- Locks a 25-pin plug to its partner, turned by fingers, and must never fall out.
- Datum: the seat on the plug's plastic ear where the grip bears. The flange front is 7.3 ahead; the partner's 4-40 UNC nut begins there.
- The hole through the ear is 2.63 for the first 2.2 from the seat, then 3.05 to the flange front. The plastic is soft enough for a thread to be driven through once.
- While the plug goes in, the nut pushes the screw back until nothing stands out of the flange.
- A plastic grip, 6.7 across and 12.5 long, is moulded on behind the seat. It must neither slip nor pull off.
- Up to 0.3 N m, plus 50 N of pull.
- 400,000 a year.

Thread, slim shank and grip tail differ in diameter, which suits heading and rolling from wire. The steel is 23MnB4, hardened and tempered to class 8.8, then nickel plated.

The tip stands 4.0 beyond the flange when the grip is seated. Only the front 4.6 is threaded; behind it the shank is 2.43, which slides in the 2.63 hole with 0.1 a side. The 2.845 thread doesn't, so once driven through, the screw moves back 4.5 and stops, with 0.11 a side to hold it. That takes the tip 0.5 behind the flange front. A pointed end finds the nut; it leaves 3.6 of full thread, which is on the short side.

In torsion the shank sees 16T/πd³ = 106 MPa at 0.3 N m. The thread's core, about 2.07 across, is the weakest section and sees 172 MPa. This steel yields in shear at about 370 MPa, so both hold.

Behind the seat the shank widens by a cone to a 3.4 diamond knurl, 9 mm long, which carries the torque. Three grooves, 2.8 across, key the grip lengthwise.

The model, in FreeCAD:

```python
"""Thumbscrew. 4-40 thread, slim shank, and a knurled tail whose grooves key the knob."""

import FreeCAD as App
import Part
from FreeCAD import Vector

THREAD_D = 2.845
HUMP_END = 7.3
SCREW_OUT, SCREW_THREAD_L, SCREW_POINT_D = 4, 4.6, 2.1
SCREW_TIP = -HUMP_END - SCREW_OUT
SHANK_D = 2.43
CONE_START = 0.7
KNURL_D, KNURL_START, KNURL_END, GROOVE_D = 3.4, 1.5, 10.5, 2.8
GROOVES = [(3.4, 0.5), (6, 1.4), (8.6, 0.5)]  # middle, width


def screw_end(d, tip, end):
    """The pointed end of a screw of diameter d, as (r, z)."""
    return [(0, tip), (SCREW_POINT_D / 2, tip), (d / 2, tip + (d - SCREW_POINT_D) / 2), (d / 2, end)]


# The rolled diamond knurl, which carries the knob's torque, is drawn plain
thread_end = SCREW_TIP + SCREW_THREAD_L
side = [(SHANK_D, thread_end), (SHANK_D, CONE_START), (KNURL_D, KNURL_START), (KNURL_D, KNURL_END), (0, KNURL_END)]
profile = screw_end(THREAD_D, SCREW_TIP, thread_end) + [(d / 2, z) for d, z in side]
points = [Vector(r, 0, z) for r, z in profile]
screw = Part.Face(Part.makePolygon(points + points[:1])).revolve(Vector(0, 0, 0), Vector(0, 0, 1), 360)
for z, width in GROOVES:
    base = Vector(0, 0, z - width / 2)
    groove = Part.makeCylinder(KNURL_D, width, base).cut(Part.makeCylinder(GROOVE_D / 2, width, base))
    screw = screw.cut(groove)

result = screw
Part.show(result)
```
